- Carries four pallet docks and a tube holder at the left of a reagent dispenser. 300 a year.
- Datum: machine centre, x right, y rearward.
- Below: a bracket, x −107 to −85.5, y −21 to 13, with M4 threads 13 mm deep at (−93, −7) and (−93, 6).
- Above: a 7.5 mm plastic liner under a 2 mm steel cover with M2 threads at (−100, −54), (−117.5, −15) and (−125, 26.5). 3 mm dowels at (−87.2, −78.5) and (−133, 33.5) locate the liner.
- Docks are 22 mm wide and run from 4.6 to 44.5 mm along these lines (angle anticlockwise from x): (−84.5, −39.9) 266°; (−100.3, −15.4) 255°; (−106.3, 23.6) 241°; (−103.8, 58.9) 221°.
- Below, outside the bracket: the 5 mm tube holder, countersunk for M4 at (−108, −45) and (−121, −3).
- A hand leans with 25 N at x = −180. Wiped with 70 % ethanol.

The plate hangs out from one bracket, so I check it at the bracket's outer edge. The leaning hand gives 25 × 73 = 1,825 N·mm there. Counting only the bracket's 34 mm of width, the stress is 1,825 / (34 × 5.5² / 6) = 11 MPa, far below what 6061-T6 bears.

The screws set the 5.5 mm. An M4 × 10 through the tube holder enters 5 mm and ends 0.5 mm below the liner.

The outline is that of the four docks in a stepped row, filled in towards the bracket. The filled part lies in front of the docks' mouths, so its two countersunk M4 screws can be driven with the docks already built.

The liner's screws come from below. Their heads sit 3 mm deep, so an M2 × 12 passes 2.5 mm of plate and 7.5 mm of liner and just fills the cover's 2 mm. The dowels press into 2.98 mm holes 121 mm apart, which fixes the docks' angle well.

Milled, tumbled and nickel plated.

The model, in build123d:

```python
"""Left dock plate."""

import math
from build123d import *

SHAFTS = [(-15, 42), (15, 42)]
LINK = 63
HAND_AT = (57, -8)
CHIP_X = 8.5
CHIP_L = 24
CHIP_PLAY = 0.1
PLUNGER_X = CHIP_X + CHIP_L + 2 * CHIP_PLAY
PLUNGER_L = 9
PALLET_L = PLUNGER_X + PLUNGER_L
LEFT_DOCKS, RIGHT_DOCKS = [(204, 266), (184, 255), (154, 241), (130, 221)], [(315, 336), (309, 362)]
DOCK_T = 5.5
LINER_SCREW_Z = 3
DOCK_MOUTH = 4.6
DOCK_END = 44.5
DOCK_W = 22
DOWEL_SEAT = 2.98
BRACKET_X = (85.5, 107)
BRACKET_Y = (-21, 13)
OVERHANG_X = 120
PAD_SCREWS = {-1: [(-93, -7), (-93, 6)], 1: [(94, 7), (112, 7)]}
CLEAR = {2: 2.4, 2.5: 2.9, 3: 3.4, 4: 4.5}
FACING = {"+z": Rot(), "-z": Rot(X=180), "+x": Rot(Y=90), "-x": Rot(Y=-90), "+y": Rot(X=-90), "-y": Rot(X=90)}


def at(points, z=0, facing="+z"):
    """Places at plan points and one height, or at points in space, with their z axis facing one way."""
    return [Pos(*(*p, z)[:3]) * FACING[facing] for p in points]


def polar(p, r, angle):
    return p[0] + r * math.cos(math.radians(angle)), p[1] + r * math.sin(math.radians(angle))


def spot(place, x, y, z=0):
    return tuple((place * Pos(x, y, z)).position)


def hand_frame(link, forearm):
    return Pos(*polar(SHAFTS[0], LINK, link)) * Rot(Z=forearm) * Pos(*HAND_AT)


def countersunk():
    """Seat of an M4 countersunk screw."""
    CounterSinkHole(CLEAR[4] / 2, 4.5, counter_sink_angle=90)


def blend(sketch, radius):
    """Rounds the inside corners of a sketch, as a cutter leaves them."""
    face = sketch.sketch_local.face()
    fillet([v for v in sketch.vertices() if sum(face.is_inside(polar((v.X, v.Y), 0.05, a + 1)) for a in range(0, 360, 10)) > 19], radius)


DOCKS = {-1: [hand_frame(*d) for d in LEFT_DOCKS], 1: [hand_frame(*d) for d in RIGHT_DOCKS]}
LINER_DOWELS = {side: [spot(dock, PALLET_L - 3, 0)[:2] for dock in (docks[0], docks[-1])] for side, docks in DOCKS.items()}
LINER_SCREWS = {-1: [(-100, -54), (-117.5, -15), (-125, 26.5)], 1: [(94, -25), (108, -27)]}
WING_SCREWS = {-1: [(-108, -45), (-121, -3)], 1: [(113, -43.5), (119, -35.5)]}


def dock_plan(side, pad=False):
    """The docks of one side as one stepped outline; the pad lies on the bracket."""
    docks, w = DOCKS[side], DOCK_W / 2

    def across(dock, x):
        return Axis(spot(dock, x, 0), (dock * Rot(X=-90)).z_axis.direction)

    def meet(line, dock, y):
        return line.intersect(Plane(dock * Pos(0, y) * Rot(X=90)))

    if side < 0:
        pairs = list(zip(docks, docks[1:]))
        mouths = [p for a, b in pairs for p in (spot(a, DOCK_MOUTH, w), meet(across(a, DOCK_MOUTH), b, w))] + [spot(docks[-1], DOCK_MOUTH, y) for y in (w, -w)]
        noses = [p for a, b in pairs[::-1] for p in (spot(b, DOCK_END, -w), meet(across(b, DOCK_END), a, -w))] + [spot(docks[0], DOCK_END, y) for y in (-w, w)]
    else:
        a, b = docks
        mouths = [spot(b, DOCK_MOUTH, w), across(a, DOCK_MOUTH).intersect(across(b, DOCK_MOUTH)), spot(a, DOCK_MOUTH, -w)]
        noses = [spot(a, DOCK_END, -w), across(a, DOCK_END).intersect(across(b, DOCK_END)), spot(b, DOCK_END, w)]
    with BuildSketch() as plan:
        Polygon(*mouths, *noses, align=None)
        fillet([plan.vertices().sort_by_distance(p)[0] for p in noses], 8)
        rear = (side * BRACKET_X[0], BRACKET_Y[1])
        if pad and side < 0:
            Polygon(rear, spot(docks[2], DOCK_MOUTH, w), spot(docks[2], DOCK_END - 10, 0), *LINER_SCREWS[side][1::-1], spot(docks[0], DOCK_END - 25, -4.5), align=None)
        elif pad:
            Polygon(rear, mouths[0], (OVERHANG_X, -10), (OVERHANG_X, rear[1]), align=None)
        blend(plan, 2.2)
    return plan.sketch


side = -1

with BuildPart() as plate:
    extrude(dock_plan(side, pad=True), DOCK_T)
    with Locations(at(PAD_SCREWS[side], DOCK_T)):
        countersunk()
    with Locations(at(LINER_SCREWS[side], 0, "-z")):
        CounterBoreHole(CLEAR[2] / 2, 2.2, LINER_SCREW_Z)
    for d, points in ((4, WING_SCREWS), (DOWEL_SEAT, LINER_DOWELS)):
        with Locations(points[side]):
            Hole(d / 2)

result = plate.part
```
